The lower half of a small mains motor's housing holds the stator and the lower bearing in line, carries the pump below, sheds its share of 21 W and earths the metalwork. Heights start at the upper face of a 1.5 mm bracket: a 22 × 7 mm bearing on an 8 mm shaft has its underside at 5.1 mm, on a spring 1.6 mm thick; the stator, 79.96 to 80.06 mm across and 24 mm high, begins at 27 mm, with windings 11.2 mm below it inside a 36 mm radius and a hole for an M4 earth screw 34.5 mm from the axis, whose centre the windings clear by 7 mm; and the upper housing meets this part at 45 mm with four M4 screws on a 47 mm radius. From below come three M4 screws on a 35.5 mm radius, two through the bracket and the third through a 6 mm sleeve that ends 1.5 mm under the datum; 50,000 a year.

The rotor's air gap depends on stator and bearing sharing one axis, so both seats belong in one piece and are bored in one chucking. The piece is die cast in A380 aluminium, which carries heat and current well and fills walls of about 2.5 mm, with about 2° of draft.

The stator's seat is 79.88 to 79.91 mm, which makes the stack 0.05 to 0.18 mm tight. Warmed to 150 °C, the shell grows by about 0.23 mm and lets it in. The seat is 18 mm deep, so 6 mm of stack stands out to centre the upper housing.

The bearing's pocket leaves room for the spring beneath. Three bosses are tapped up to a height of 11 mm for the pump's screws, and the one without bracket has a 1.5 mm spigot that meets the sleeve. A fourth boss inside takes the earth screw. The three bosses widen up to a height of 9.5 mm, and there reach in to 31.2 mm from the axis. The wall of the neck, the narrow part below 12 mm, is about 3.3 mm thick, so that its inner face, at 31.1 mm there, buries them. With a wall 0.5 mm thinner they would stand 0.14 mm further in than the metal at 5 mm, and catch the die's core. The outside is painted; seats, rim, threads and boss faces stay bare to carry the earth.

The part in CadQuery (millimetres):

```python
"""Lower shell."""

from math import cos, radians, sin, tan
import cadquery as cq

BEARING_D = 22
M4 = 4
M4_CORE = 3.3
SLEEVE_D = 6
WALL, DRAFT = 2.5, 1
BODY_SCREW_R = 35.5
SHEET = 1.5
NECK_R, NECK_H, BOSS_R = 34, 9.5, 4
CUP_R, CUP_TOP_R, STEP_Z, STEP_H, SHELL_R, LOWER_H = 40, 41.2, 25.5, 2.5, 42.8, 45
SHELL_SCREW_R = 47
LUG_R = 4.5
LUG_ANGLE = 35
LOWER_LUG_H = 10.5
PAD_ANGLE = 29
CAST_DRAFT, STOCK = 2, 0.4
LOWER_SEAT_D, LOWER_SEAT = 79.91, 18  # the stator is pressed into the warmed shell, down to the shoulder
LOWER_POCKET_Z = 3.5
HOUSING_Z = 13
HOUSING_R = 14
RELIEF_R = 8.5
LEAD_IN_W, LEAD_IN_H = 0.5, 1  # at the mouth of each seat and pocket
SHAFT_HOLE, BOSS_THREAD, EARTH_THREAD, DRILL_PAST = 10, 11, 12, 1.5
STATOR_D = 80
STACK_HOLE_R = 34.5
BODY_SCREWS = [(BODY_SCREW_R * cos(radians(a)), BODY_SCREW_R * sin(radians(a))) for a in (0, 120, 240)]


def slope(height, angle=DRAFT):
    return height * tan(radians(angle))


def outline(*corners):
    """A flat shape through corners (u, v), or (u, v, radius) where it is rounded."""
    points = [c[:2] for c in corners]
    shape = cq.Sketch().polygon([*points, points[0]])
    for u, v, *radius in corners:
        if radius:
            corner = cq.selectors.NearestToPointSelector((u, v, 0))
            shape = shape.reset().vertices(corner).fillet(radius[0])
    return shape.reset()


def turned(*corners, at=(0, 0)):
    """Revolves a section of corners (r, z) about an upright axis."""
    section = cq.Workplane("XZ", origin=(*at, 0)).placeSketch(outline(*corners))
    return section.revolve(360, (0, 0, 0), (0, 1, 0))


def lugs(z, height):
    """Four screw lugs, from the rim at z."""
    apex, root = SHELL_SCREW_R + LUG_R / sin(radians(LUG_ANGLE)), CUP_R
    half = slope(apex - root, LUG_ANGLE)
    lug = (
        cq.Workplane("XY", origin=(0, 0, z))
        .placeSketch(outline((root, -half), (apex, 0, LUG_R), (root, half)))
        .extrude(height, taper=CAST_DRAFT)
        .val()
    )
    return cq.Workplane("XY").polarArray(0, 45, 360, 4).eachpoint(lambda loc: lug.moved(loc))


def tapped(x, y, z, thread, way):
    """A blind M4 hole that runs up (way 1) or down (-1) from z, with the drill's point."""
    end = thread + DRILL_PAST
    section = [(0, -2), (M4 / 2, -2), (M4 / 2, thread), (M4_CORE / 2, thread), (M4_CORE / 2, end), (0, end + 1)]
    return turned(*[(r, z + way * depth) for r, depth in section], at=(x, y))


def bored(d, mouth, floor):
    """A flat-bottomed seat between two heights, with a lead-in."""
    step = LEAD_IN_H if floor > mouth else -LEAD_IN_H
    return turned((0, mouth), (d / 2 + LEAD_IN_W, mouth), (d / 2, mouth + step), (d / 2, floor), (0, floor))


def make_lower_casting():
    rim, ledge, shoulder = LOWER_H + STOCK, NECK_H + WALL, LOWER_H - LOWER_SEAT + STOCK
    seat = BEARING_D / 2 - STOCK
    casting = turned(
        (0, 0), (NECK_R, 0, 0.8), (NECK_R + 0.4, NECK_H, 0.8), (CUP_R, NECK_H), (CUP_TOP_R, STEP_Z),
        (SHELL_R - 0.5, STEP_Z + STEP_H), (SHELL_R, rim), (0, rim),
    )
    casting = casting.union(lugs(rim, -LOWER_LUG_H - STOCK))

    # A raised pad under each lug; it runs up to the rim so that the die opens
    pad = (
        cq.Workplane("XZ")
        .placeSketch(outline((CUP_R, STEP_Z), (CUP_TOP_R, STEP_Z), (SHELL_R + 0.1, STEP_Z + 1.5), (SHELL_R + 0.6, rim), (CUP_R, rim)))
        .revolve(PAD_ANGLE, (0, 0, 0), (0, 1, 0))
    )
    for angle in range(45, 360, 90):
        casting = casting.union(pad.rotate((0, 0, 0), (0, 0, 1), angle - PAD_ANGLE / 2))

    # Inside, with the bearing's housing and the earth boss; the neck's wall buries the body screws' bosses, which would catch the core
    inside = turned(
        (0, rim), (STATOR_D / 2 - STOCK, rim), (CUP_R - WALL, ledge, 1), (NECK_R - 2.8, ledge, 1),
        (NECK_R - 3.3, WALL, 1), (HOUSING_R + 0.3, WALL, 1),
        (HOUSING_R - 0.2, HOUSING_Z), (seat + 0.1, HOUSING_Z), (seat - 0.3, LOWER_POCKET_Z + STOCK),
        (RELIEF_R, LOWER_POCKET_Z + STOCK),
        (RELIEF_R - 0.2, WALL), (SHAFT_HOLE / 2 + 0.3, WALL), (SHAFT_HOLE / 2, 0), (0, 0),
    )
    earth_boss = (
        cq.Workplane("XY", origin=(0, -STACK_HOLE_R - BOSS_R, shoulder))
        .slot2D(4 * BOSS_R - 1, 2 * BOSS_R - 1, 90)
        .extrude(-shoulder, taper=-CAST_DRAFT)
    )
    casting = casting.cut(inside.cut(earth_boss))

    # Bosses for the body screws; the one beyond the bracket's foot has a spigot, which enters the pump's flange and meets the sleeve
    for place in BODY_SCREWS:
        casting = casting.union(
            turned((0, 0), (BOSS_R, 0), (BOSS_R + 0.3, NECK_H), (BOSS_R - 1, BOSS_THREAD + 4, 1), (0, BOSS_THREAD + 4), at=place)
        )
    spigot = turned(
        (0, -SHEET), (SLEEVE_D / 2, -SHEET), (SLEEVE_D / 2 + slope(SHEET, CAST_DRAFT), 0), (0, 0),
        at=(BODY_SCREW_R, 0),
    )
    return casting.union(spigot)


top = cq.Workplane("XY", origin=(0, 0, LOWER_H))
shell = make_lower_casting().cut(top.rect(4 * SHELL_R, 4 * SHELL_R).extrude(10 * STOCK))
shell = shell.cut(bored(LOWER_SEAT_D, LOWER_H, LOWER_H - LOWER_SEAT))
shell = shell.cut(bored(BEARING_D, HOUSING_Z, LOWER_POCKET_Z))
shell = shell.cut(
    cq.Workplane("XY", origin=(0, 0, LOWER_H))
    .polarArray(SHELL_SCREW_R, 45, 360, 4)
    .circle(M4 / 2)
    .extrude(-LOWER_LUG_H)
)
for x, y in BODY_SCREWS:
    shell = shell.cut(tapped(x, y, 0, BOSS_THREAD, 1))
shell = shell.cut(tapped(0, -STACK_HOLE_R, LOWER_H - LOWER_SEAT, EARTH_THREAD, -1))

result = shell
```
